Closes the back of a hollow toy chest for good and keeps four magnets in their slots. Datum: the vertical axis at the bottom face.

1. The mating edge lies in a plane 4.5 mm behind the axis, on a 1.2 mm wall. The front shell carries the energy directors, 0.3 mm high, on its own edge and on the walls of the magnets' slots. Its rebate, 0.25 mm square along the outside of that edge, takes the flash.
2. The outside continues a turned body. Its radius is 11.5 mm at the bottom, 11.7 mm at 5.5, 10 and 14.3 mm up with swelling ribs between, 17.25 mm from 19.3 to 46.2 mm, 11.7 mm at 48.7 mm, and 11 mm at the top, 53.5 mm up. Side flats meet the mating plane 16.3 mm from the axis, and both ends stand 0.2 mm back.
3. Four slots, 8.4 mm wide with 0.8 mm walls, open in that plane: at the bottom, at the top, and at both sides 32 mm up. They reach 4.6 mm in from the outside, and 6.6 mm at the top.
4. The magnets' edges lie 0.6 mm below the plane and must not climb out, even if the outer seam opens.
5. The chest is mouthed, dropped and squeezed with 110 N.
6. 30,000 a year.

Two welds are wanted, one round the outside and one on the three inner sides of each magnet, so this shell has a rim and four sets of inner walls that all end in the mating plane. It is ABS, injection-moulded to suit ultrasonic welding to the front, and everything is joined in one stroke.

The general wall is 1.2 mm. Near the rim it grows to 2.1 mm to carry a lip 1 mm high, which enters the front shell with 0.15 mm of clearance a side and centres the two. The lip stops short of each slot to let the walls there pass.

The slot walls are 0.9 mm here, slightly wider than the 0.8 mm walls that they meet and as thin as will fill. Across each slot runs a rib ending at the mating plane. It leaves the magnet 0.6 mm of play, so the magnet can neither escape nor hold the weld open. The inside has 0.5° to 1° of draft and rounded roots, so the shell comes straight off its core.

The part in FreeCAD (millimetres):

```python
"""Chest rear."""

import math
import FreeCAD as App
import Part
from FreeCAD import Vector

WAIST_Z = 39.5
SHOULDER_Z = 71.5
NECK_Z = 93
SHOULDER_X = 16.5  # from the body's axis to the land that an arm turns on
SHELL_WALL = 1.2  # chest and pelvis, which are stiff by their curve
DRAFT = 0.5  # the head's walls, posts, chambers, and the flats of chest and pelvis
REAR_DRAFT = 1
INSIDE_R = 0.6  # where walls meet inside
REAR_ROOT_R = 0.5  # at the thicker chambers of a rear shell
LEAD_IN = 0.3
MAGNET_D = 8
MAGNET_T = 3
NECK_MAGNET_T = 5  # the toy hangs on this pair when it is carried by its head
MAGNET_PLAY = 0.2
STACK_PLAY = 0.3  # so that no magnet holds a weld open
SLOT_PLAY = 0.4  # at the mouth of a magnet's slot; the draft leaves about half of it at the magnet
SLOT_R = 0.4  # in its corners
CHEST_RIB = 0.9
LIP_H = 1
CHEST_RIM = 2.1
SEAM_FIT = 0.15  # a side
STEP_DRAFT = 2


def lean(height, draft=DRAFT):
    """How far a drafted wall leans over that height."""
    return height * math.tan(math.radians(draft))


CHEST_R = 17.25
PELVIS_R = 17.75
GROOVE_R = 11.7
# radius, height, bulge of the side that ends there, corner radius
CHEST = [
    (11.5, WAIST_Z, 0, 0),
    (GROOVE_R, 45, 0.9, 0.5),
    (GROOVE_R, 49.5, 0.7, 0.5),
    (GROOVE_R, 53.8, 0.7, 0.5),
    (CHEST_R, 58.8, 0, 2),
    (CHEST_R, 85.7, 0, 2),
    (GROOVE_R, 88.2, 0, 0.5),
    (11, NECK_Z, 1.1, 0),
]
SEAM_Z = MAGNET_D / 2 + MAGNET_PLAY + STACK_PLAY  # behind the axis
LAND_H = 0.15  # a land is flat, polished and without draft, and stands clear of the seam
PEG_SKIN = LAND_H + lean(SEAM_Z) + SHELL_WALL  # from a land to the slot behind its peg, at the seam
# x, height, angle, magnet thickness
CHEST_FACES = [
    (0, WAIST_Z, 90, MAGNET_T),
    (SHOULDER_X, SHOULDER_Z, 180, MAGNET_T),
    (-SHOULDER_X, SHOULDER_Z, 0, MAGNET_T),
    (0, NECK_Z, -90, NECK_MAGNET_T),
]


def outline(paths):
    """A closed wire through single points and three-point arcs, with straight lines between them."""
    edges = []
    for path, after in zip(paths, paths[1:] + paths[:1]):
        if len(path) == 3:
            edges.append(Part.Arc(*path).toShape())
        if (after[0] - path[-1]).Length > 1e-6:
            edges.append(Part.makeLine(path[-1], after[0]))
    return Part.Wire(edges)


def clear(side, point):
    """How far a point lies outside a side of the profile, and the direction outwards."""
    base, radius, out = side
    if radius:
        way = point - base
        return way.Length - radius, way / way.Length
    return (point - base).dot(out), out


def foot(side, point, inset):
    """The point's projection on that side, set in by inset."""
    distance, out = clear(side, point)
    return point - out * (distance + inset)


def round_corner(point, before, after, radius, inset):
    """The arc that rounds the corner between two sides, set in by inset, or the point where nothing is left of it."""
    turn = clear(before, point)[1].cross(clear(after, point)[1]).z
    reach = -max(radius, inset) if turn > 0 else radius
    centre = point
    for _ in range(20):  # Newton steps to the point that lies at reach from both sides
        (d1, n1), (d2, n2) = clear(before, centre), clear(after, centre)
        e1, e2 = reach - d1, reach - d2
        det = n1.x * n2.y - n1.y * n2.x
        centre = centre + Vector((e1 * n2.y - e2 * n1.y) / det, (e2 * n1.x - e1 * n2.x) / det, 0)
    start, end = foot(before, centre, inset), foot(after, centre, inset)
    if (end - start).Length < 1e-6:
        return [start]
    way = (start + end) / 2 - centre
    return [start, centre + way * ((start - centre).Length / way.Length), end]


def profile(rows, z=0, inset=0):
    """The right side of a section, from the waist up, set in by inset. The flats trim its ends."""
    points = [Vector(math.sqrt(r**2 - z**2), height - WAIST_Z, 0) for r, height, _, _ in rows]
    sides = []
    for start, end, (r, _, bulge, _) in zip(points, points[1:], rows[1:]):
        chord = end - start
        out = Vector(chord.y, -chord.x, 0) / chord.Length
        if bulge:
            rise = bulge * r / end.x
            radius = (chord.Length**2 / 4 + rise**2) / (2 * rise)
            sides.append(((start + end) / 2 + out * (rise - radius), radius, out))
        else:
            sides.append((start, 0, out))
    corners = [[foot(sides[0], points[0], inset)]]
    for point, before, after, row in zip(points[1:], sides, sides[1:], rows[1:]):
        corners.append(round_corner(point, before, after, row[3], inset))
    corners.append([foot(sides[-1], points[-1], inset)])
    paths = []
    for side, corner, after in zip(sides, corners, corners[1:]):
        paths.append(corner)
        if side[1]:
            start, end = corner[-1], after[0]
            paths.append([start, foot(side, (start + end) / 2, inset), end])
    paths.append(corners[-1])
    return paths


def section(rows, z=0, inset=0):
    """Chest or pelvis cut along its axis, which is y, and z behind it; y = 0 is the waist face."""
    right = profile(rows, z, inset)
    left = [[Vector(-p.x, p.y, 0) for p in reversed(path)] for path in reversed(right)]
    return outline(right + left)


def flats(rows, flat, inset, z=0):
    """The rectangle that the two side flats and the two ends of chest or pelvis enclose, set in by inset, at height z."""
    x = flat - inset
    low, high = rows[0][1] - WAIST_Z + inset, rows[-1][1] - WAIST_Z - inset
    return Part.makePolygon([
        Vector(-x, low, z), Vector(x, low, z), Vector(x, high, z), Vector(-x, high, z), Vector(-x, low, z),
    ])


def barrel(rows, inset=0):
    """The turned body, set in by inset."""
    paths = profile(rows, 0, inset)
    axis = [[Vector(0, paths[-1][-1].y, 0)], [Vector(0, paths[0][0].y, 0)]]
    return Part.Face(outline(paths + axis)).revolve(Vector(0, 0, 0), Vector(0, 1, 0), 360)


def shell_seam(rows, flat, inset, z):
    """The outline of chest or pelvis at the seam, set in by inset, at height z."""
    face = Part.Face(section(rows, SEAM_Z, inset))
    face = face.common(Part.Face(flats(rows, flat, LAND_H + lean(SEAM_Z) + inset)))
    return face.Faces[0].OuterWire.translated(Vector(0, 0, z))


def spigot(rows, flat, wall, z):
    """The step under a lid's seam at z, which goes inside a wall of that thickness, with a lead-in."""
    foot_inset = wall + SEAM_FIT
    neck = foot_inset + lean(LIP_H - LEAD_IN, STEP_DRAFT)
    return Part.makeLoft([
        shell_seam(rows, flat, foot_inset, z),
        shell_seam(rows, flat, neck, z - LIP_H + LEAD_IN),
        shell_seam(rows, flat, neck + LEAD_IN, z - LIP_H),
    ], True, True)


def rounded(low, high, width, radius, z):
    """A rectangle with round corners, from x = low to high, at height z."""
    x1, x2, y = low + radius, high - radius, width / 2 - radius
    arcs = []
    for i, (x, y) in enumerate([(x2, y), (x1, y), (x1, -y), (x2, -y)]):
        angles = [math.radians(90 * i + turn) for turn in (0, 45, 90)]
        arcs.append([Vector(x + radius * math.cos(a), y + radius * math.sin(a), z) for a in angles])
    return outline(arcs)


def slot(far, inset, z):
    """The outline of a chamber whose magnet reaches far behind a joint face at x = 0, set in by inset; its mirror image lies outside the block."""
    x = far + SLOT_PLAY - inset
    return rounded(-x, x, MAGNET_D + SLOT_PLAY - 2 * inset, SLOT_R - inset, z)


def chamber(far, deep, thick):
    """The block round a magnet's slot, from z = 0 up."""
    return Part.makeLoft([slot(far, -thick, 0), slot(far, -thick - lean(deep), deep)], True, True)


def pocket(near, far, deep, thick):
    """The room of a magnet's slot, from the seam at z = 0 up, less the stop rib."""
    room = Part.makeLoft([
        rounded(near + inset, far + SLOT_PLAY - inset, MAGNET_D + SLOT_PLAY - 2 * inset, SLOT_R - inset, z)
        for inset, z in ((0, 0), (lean(deep), deep))
    ], True, True)
    y, top = thick / 2, thick / 2 + lean(deep)
    stop = Part.Face(Part.makePolygon([
        Vector(0, -y, 0), Vector(0, y, 0), Vector(0, top, deep), Vector(0, -top, deep), Vector(0, -y, 0),
    ]))
    return room.cut(stop.extrude(Vector(far + SLOT_PLAY + thick, 0, 0)))


def lip_gap(far, thick):
    """The room in which a lip gives way to a chamber."""
    inset = -thick - SEAM_FIT
    return Part.makeLoft([
        slot(far, inset, 0),
        slot(far, inset - lean(2 * LIP_H, STEP_DRAFT), -2 * LIP_H),
    ], True, True)


def at_face(shape, face, z=0):
    """That shape at a joint face, with x into the block."""
    x, height, angle, _ = face
    place = App.Placement(Vector(x, height - WAIST_Z, z), App.Rotation(Vector(0, 0, 1), angle))
    return shape.transformed(place.toMatrix())


def blend(edges, mouth):
    """Those edges of a room that don't lie in its mouth, from left to right."""
    inner = [edge for edge in edges if abs(edge.CenterOfMass.z - mouth) > 1e-3]
    return sorted(inner, key=lambda edge: [round(v, 2) for v in tuple(edge.CenterOfMass)])


def hollow(rows, flat, inset, mouth, draft):
    """The room in a shell, up from its mouth, where it lies inset inside the seam. Its corners at both end walls are round."""
    deep = SEAM_Z + PELVIS_R
    levels = ((inset, mouth), (inset + lean(deep, draft), mouth + deep))
    sides = Part.makeLoft([section(rows, SEAM_Z, d).translated(Vector(0, 0, z)) for d, z in levels], True, True)
    ends = Part.makeLoft([flats(rows, flat, LAND_H + lean(SEAM_Z) + d, z) for d, z in levels], True, True)
    room = barrel(rows, SHELL_WALL).common(sides).common(ends)
    for end in (0, -1):
        wall = sorted(room.Faces, key=lambda face: face.CenterOfMass.y)[end]
        room = room.makeFillet(INSIDE_R, blend(wall.Edges, mouth))
    return room


def new_edges(shape, *before):
    """The edges of a shape that lie on no edge of the shapes it was made from."""
    old = Part.makeCompound([edge for other in before for edge in other.Edges])
    found = []
    for edge in shape.Edges:
        middle = Part.Vertex(edge.valueAt((edge.FirstParameter + edge.LastParameter) / 2))
        if middle.distToShape(old)[0] > 1e-3:
            found.append(edge)
    return found


def chambered(room, blocks, mouth, radius):
    """That room less the chambers that stand in it, with round roots."""
    for block in blocks:
        rest = room.cut(block)
        room = rest.makeFillet(radius, blend(new_edges(rest, room, block), mouth))
    return room


rows = CHEST
flat = SHOULDER_X
faces = CHEST_FACES
rim = CHEST_RIM
rib = CHEST_RIB

deep, mouth = PELVIS_R - SEAM_Z + SHELL_WALL, SEAM_Z - LIP_H
inset = LAND_H + lean(SEAM_Z)
part = Part.makeLoft([
    flats(rows, flat, inset, SEAM_Z),
    flats(rows, flat, inset + lean(deep), SEAM_Z + deep),
], True, True)
part = part.common(barrel(rows))
part = part.fuse(spigot(rows, flat, SHELL_WALL, SEAM_Z)).removeSplitter()

# The wall is thicker under the lip, but not inside the chambers.
blocks = [at_face(chamber(PEG_SKIN + face[3], deep + LIP_H, rib), face, mouth) for face in faces]
part = part.cut(chambered(hollow(rows, flat, rim, mouth, REAR_DRAFT), blocks, mouth, REAR_ROOT_R))

inside = barrel(rows, SHELL_WALL)
for face in faces:
    room = at_face(pocket(PEG_SKIN, PEG_SKIN + face[3], deep, rib), face, SEAM_Z)
    part = part.cut(room.common(inside))
for face in faces:
    part = part.cut(at_face(lip_gap(PEG_SKIN + face[3], rib + REAR_ROOT_R), face, SEAM_Z))

result = part.removeSplitter()
Part.show(result)
```
